- Under each motor housing of a spraying drone hangs a hollow rod with a nozzle at its end. This part carries the rod and lets the liquid into it.
- Datum: the rotor's axis; z from the arm's axis, x outward along the arm. All in mm.
- Housing: flat floor at z = −40, with M3 threads 7 deep at (0, ±21). Drain holes of 3 at (0, ±32) must stay open.
- Rod: 14 outside, 12 inside, on the axis, with its top end at z = −85.
- Hose fitting: M6 thread 4.5 long, sealed by a washer on its face, entering from −x at z = −66.
- Room: a guard's floor lies beyond x = 18.
- Pressure: 5 bar in use, 6 bar at most. The rod also gets knocked in transport.
- Crop chemicals.
- 1,800 a year.

Pressure tries to push the rod out with 0.6 N/mm² × 158 mm² = 95 N, and knocks try to bend it. The rod is therefore bonded 19 mm deep in a seat of 14.2 mm, which opens slightly at its mouth. The bond sees only 0.11 MPa from pressure.

The part is moulded in PA6-GF30, which stands most crop chemicals. Everything draws along the rod's axis. A hollow from above, 15 mm across, stops at a 2.5 mm floor; the wet bore comes up to it from below. This keeps the round walls between about 1.9 and 4.3 mm; a solid top would sink more.

The side inlet would need a slide in the tool, so I drill and tap it afterwards in a flat-faced block. That leaves 5.4 mm of wall for the 4.5 mm thread.

The flange is 52 × 23 × 4 mm. It covers both screws and ends short of the drains.

The part in CadQuery (millimetres):

```python
"""Rod socket. Hollow from above down to a floor; under it the liquid enters from the side and runs down the rod."""

import cadquery as cq

POD_BOTTOM = -40
ROD_SCREWS = [(0, -21), (0, 21)]
ROD_D, ROD_WALL, ROD_Z = 14, 1, (-85, -225)
ROD_SOCKET_END, ROD_PORT_Z, ROD_FLANGE_T = -104, -66, 4


def up(z):
    return cq.Workplane("XY", origin=(0, 0, z))


def down(z, x=0):
    """A workplane that faces down, with its local x along y."""
    return cq.Workplane("YX", origin=(x, 0, z))


ROD_FLANGE_Z, ROD_SEAT = POD_BOTTOM, ROD_D + 0.2
ROD_FLANGE = (52, 23)
ROD_PORT_X = -11


def rod_socket_moulding():
    under = ROD_FLANGE_Z - ROD_FLANGE_T
    port_depth = 0.4 - ROD_PORT_X

    flange = up(under).slot2D(*ROD_FLANGE, 90).extrude(ROD_FLANGE_T)
    pin = down(under).circle(20.4 / 2).extrude(under - ROD_SOCKET_END, taper=1)
    port_boss = (
        down(under, -port_depth / 2)
        .placeSketch(cq.Sketch().rect(11, port_depth).vertices().fillet(1))
        .extrude(under - (ROD_PORT_Z - 6), taper=0.9)
    )

    hollow = down(ROD_FLANGE_Z).circle(15 / 2).extrude(ROD_FLANGE_Z - (ROD_PORT_Z + 8), taper=1)
    seat = up(ROD_SOCKET_END).circle((ROD_SEAT + 0.4) / 2).extrude(ROD_Z[0] - ROD_SOCKET_END, taper=0.6)
    bore = up(ROD_Z[0]).circle((ROD_D - 2 * ROD_WALL) / 2).extrude(ROD_PORT_Z + 5.5 - ROD_Z[0], taper=1)
    screws = up(under).pushPoints(ROD_SCREWS).circle(3.2 / 2).extrude(ROD_FLANGE_T)

    return flange.union(pin).union(port_boss).cut(hollow).cut(seat).cut(bore).cut(screws)


port = cq.Workplane("YZ", origin=(-4, 0, ROD_PORT_Z)).circle(6 / 2).extrude(-10)

result = rod_socket_moulding().cut(port)
```
